Needed: the deck inside a delivery robot's round base that carries the upper body and the electronics. 1,000 a year, indoors. Datum: base axis, y rearward; underside 239 mm above the floor.

Neighbours (x, y):
- M8 posts below: (±158, −150), (±135, 165)
- M8 posts above: (±80, −25), (±128, 135)
- Lidar, 60 mm square, passing down at (0, −190); its bracket rises through the deck there, 64 mm wide in x (68 at the bends) and 50 in y, from feet below, M4 at (±45, −205) and (±45, −175)
- Power board standoffs, 4.2 mm shanks: (±57, ±60)
- Computer, M4: (−40 and 20, 84 and 196)
- Docking camera, M3: (±31, 225)
- Hatch brackets, M4: (±70 and ±84, −207)
- Brake-knob bracket below, M4: (±28, 208)
- Cover tabs below, M4: (±124, ±189), (±217, ±72); they thicken toward the cover, inside radius 247

Cables pass between the levels. The upper posts bring 540 N, of which 410 N is on the front pair; a 100 N push high on the body can add another 410 N there.

The upper posts don't stand over the lower ones, so this plate works in bending. As a strip between the lower posts, the front pair at its worst gives 820 × 125 × 190 / 315 = 62 N m. About 420 mm of net width in 4 mm steel then sees 55 MPa on average. S235 yields at 235, which leaves room for jolts.

A laser-cut disc suits so many holes. The thickness also takes M3 and M4 threads directly, nearly six turns of M4, so units screw down without loose nuts. Threads are tapped in a jig and the plate is powder coated.

The disc is 476 mm across, 9 mm inside the cover all round. Its rim steps back at the eight tabs, where they thicken.

The lidar's opening is 70 × 64 mm, so the unit can be lowered through it for service. Four 30 mm holes take grommets for the cables, and pairs of slots leave bridges for cable ties.

CAD program (FreeCAD, mm):

```python
"""Middle deck."""

import FreeCAD as App
import Part
from FreeCAD import Vector

HATCH_SCREW_X = 77
HATCH_SEAT_Y = -221
DECK_T = 4
MID_R = 238


def both(*points):
    """Each point on the left, then on the right."""
    return [(side * x, *rest) for x, *rest in points for side in (-1, 1)]


PILLARS = both((158, -150), (135, 165))
NECK_PILLARS = both((80, -25), (128, 135))
DRUM_TOP_TABS = both((124, 189), (217, 72))
TAB_W, TAB_LAND = 18, 6
BRACKET_FOOT = [(-7, 14), (7, 14)]
KNOB_Y = 222
KNOB_FEET = both((28, -14))  # the bracket hangs upside down
LIDAR_Y = -190
LIDAR_W = 60
LIDAR_FEET = both((45, -15), (45, 15))
DOCK_CAMERA_Y = 230
DOCK_CAMERA_HOLES = both((31, -5))
COMPUTER_AT = (-10, 140)
COMPUTER_HOLES = both((30, -56), (30, 56))
POWER_BOARD_AT = (0, 0)
POWER_HOLES = both((57, -60), (57, 60))
GROMMET_HOLE = 30
MID_GROMMETS = both((105, 20), (105, -130))
TIE_BRIDGES = [  # x, y, and the direction of the bundle
    (-86, -98, 60), (105, -22, 90), (-88, 160, 265), (-97, 70, 265), (130, -146, 148),
    (104, -88, 110), (90, 68, 125), (-127, -18, 60), (127, -18, 120), (113, 58, 265),
]


def circles(d, points):
    """Holes through the deck."""
    return [Part.makeCylinder(d / 2, DECK_T, Vector(x, y, 0)) for x, y in points]


def rounded_box(width, length, radius, x, y):
    """A block centred on x, y, with its upright edges rounded."""
    box = Part.makeBox(width, length, DECK_T, Vector(x - width / 2, y - length / 2, 0))
    upright = [e for e in box.Edges if e.BoundBox.ZLength > DECK_T / 2]
    return box.makeFillet(radius, upright)


def slot(length, width):
    """A slot along x, centred on the origin."""
    r = width / 2
    c = length / 2 - r
    wire = Part.Wire([
        Part.LineSegment(Vector(-c, -r, 0), Vector(c, -r, 0)).toShape(),
        Part.Arc(Vector(c, -r, 0), Vector(c + r, 0, 0), Vector(c, r, 0)).toShape(),
        Part.LineSegment(Vector(c, r, 0), Vector(-c, r, 0)).toShape(),
        Part.Arc(Vector(-c, r, 0), Vector(-c - r, 0, 0), Vector(-c, -r, 0)).toShape(),
    ])
    return Part.Face(wire).extrude(Vector(0, 0, DECK_T))


MID_BRACKETS = both((HATCH_SCREW_X, HATCH_SEAT_Y))


def around(centres, pattern):
    return [(x + u, y + v) for x, y in centres for u, v in pattern]


def tabs(half):
    """The front half's, then the rear half's."""
    return [(x, side * y) for side in (-1, 1) for x, y in half]


DOCK_CAMERA_SCREWS = around([(0, DOCK_CAMERA_Y)], DOCK_CAMERA_HOLES)
LIDAR_SCREWS = around([(0, LIDAR_Y)], LIDAR_FEET)
COMPUTER_SCREWS = around([COMPUTER_AT], COMPUTER_HOLES)
POWER_POSTS = around([POWER_BOARD_AT], POWER_HOLES)
BRACKET_SCREWS = around(MID_BRACKETS, BRACKET_FOOT) + around([(0, KNOB_Y)], KNOB_FEET)


def tie_bridges(bridges):
    """Two slots, with a bridge between them for a cable tie."""
    slots = []
    for x, y, angle in bridges:
        place = App.Placement(Vector(x, y, 0), App.Rotation(Vector(0, 0, 1), angle))
        for v in (-4.5, 4.5):
            slots.append(slot(8, 4).translated(Vector(0, v, 0)).transformed(place.toMatrix()))
    return slots


def tab_notches(half):
    """The rim steps back where the drum's tabs thicken."""
    return [rounded_box(TAB_W + 8, 60, 3, x, y) for x, y in tabs([(x, y + TAB_LAND + 30) for x, y in half])]


cuts = circles(9, PILLARS + NECK_PILLARS)
cuts += circles(3, DOCK_CAMERA_SCREWS)
cuts += circles(GROMMET_HOLE, MID_GROMMETS)
cuts += circles(4.2, POWER_POSTS)
cuts += circles(4, BRACKET_SCREWS + LIDAR_SCREWS + COMPUTER_SCREWS + tabs(DRUM_TOP_TABS))
cuts.append(rounded_box(LIDAR_W + 10, LIDAR_W + 4, 3, 0, LIDAR_Y))  # the lidar comes out downward, and through the hatch
cuts += tab_notches(DRUM_TOP_TABS)
cuts += tie_bridges(TIE_BRIDGES)

result = Part.makeCylinder(MID_R, DECK_T).cut(cuts).removeSplitter()
Part.show(result)
```
